- Seals a rotary selector plate against the chambers of a pool-filter valve, in chlorinated water at up to 3.5 bar.
- The plate is of PP-GF30 and has a groove from 0.4 to 4 mm above the seat: 3 mm wide on circles of 83.5 and 12.9 mm radius, 6 mm wide along four spokes at 90, 150, 210 and 270°.
- The seat is flat: a rim from 81.5 to 86 mm radius, a hub of 17.5 mm radius, and radial walls 4 mm wide.
- The plate may stop up to 2.4 mm off line at the rim, either way.
- A spring presses it down with 370 N in all. Water then closes the last 0.4 mm, where the plate itself lands.
- It is lifted clear before each turn, so it does not slide.
- One per valve, 20,000 a year.

With only 370 N for over a metre of sealing line, the gasket must be soft and touch on narrow edges. It is TPE of 35 Shore A, injection moulded straight into the plate's groove, where it bonds to the PP without glue.

Rim and hub taper from 3 mm to a lip 0.5 mm wide. The lips stand 0.45 mm below the seat's plane, which is the squeeze that the spring gives.

The spokes are the hard part. A single lip in the middle would leave a 4 mm wall after 2 mm, and the plate can be 2.4 mm out. So each spoke has two lips, 3 mm apart, parted by a furrow 2.4 mm deep. At 2.4 mm off line, one lip stands 0.9 mm from the wall's middle and still seals. The furrow's sides lean 20° so that it leaves the mould, and the lips of hub and rim close its ends.

The part in CadQuery (millimetres):

```python
"""Gasket."""

from math import asin, cos, degrees, radians, sin
import cadquery as cq

SPOKES, GASKET_R, GASKET_HUB_R = (90, 150, 210, 270), 83.5, 12.9
GASKET_W = 3
GASKET_H = 4
LIP_W = 0.5
LIP_H = 3.4
TWIN, FURROW = GASKET_W / 2, 2.4  # a spoke has a lip to each side, so one stays on the seat's radial wall when the plate stops off line
SQUEEZE = 0.45  # of the 35 Shore A lips by the spring's 370 N


def polar(r, angle):
    return r * cos(radians(angle)), r * sin(radians(angle))


def sector(inner, outer, start, end, inset, corner):
    """A sector of a ring, with its straight sides set in and its corners rounded."""
    middle = start + (end - start) % 360 / 2
    a, b = degrees(asin(inset / inner)), degrees(asin(inset / outer))
    wire = (
        cq.Workplane("XY", origin=(0, 0, -SQUEEZE))
        .moveTo(*polar(inner, start + a))
        .threePointArc(polar(inner, middle), polar(inner, end - a))
        .lineTo(*polar(outer, end - b))
        .threePointArc(polar(outer, middle), polar(outer, start + b))
        .close()
        .val()
    )
    return wire.fillet2D(corner, wire.Vertices())


def spider(width):
    """The gasket's plan: a rim, a hub ring and four spokes"""
    windows = [
        sector(GASKET_HUB_R + width / 2, GASKET_R - width / 2, start, end, TWIN + width / 2, 1)
        for start, end in zip(SPOKES, (*SPOKES[1:], SPOKES[0]))
    ]
    return (
        cq.Workplane("XY", origin=(0, 0, -SQUEEZE))
        .circle(GASKET_R + width / 2)
        .circle(GASKET_HUB_R - width / 2)
        .newObject(windows)
        .toPending()
    )


gasket = (
    spider(GASKET_W)
    .extrude(SQUEEZE + GASKET_H)
    .faces("<Z")
    .edges()
    .chamfer(LIP_H, (GASKET_W - LIP_W) / 2)
)

# A furrow parts each spoke's two lips; those of hub and rim close its ends
furrow = (
    cq.Workplane("XY", origin=(0, 0, -SQUEEZE))
    .center((GASKET_HUB_R + GASKET_R) / 2, 0)
    .slot2D(GASKET_R - GASKET_HUB_R - LIP_W, 2 * TWIN - LIP_W)
    .extrude(FURROW, taper=20)
)
for angle in SPOKES:
    gasket = gasket.cut(furrow.rotate((0, 0, 0), (0, 0, 1), angle))

result = gasket
```
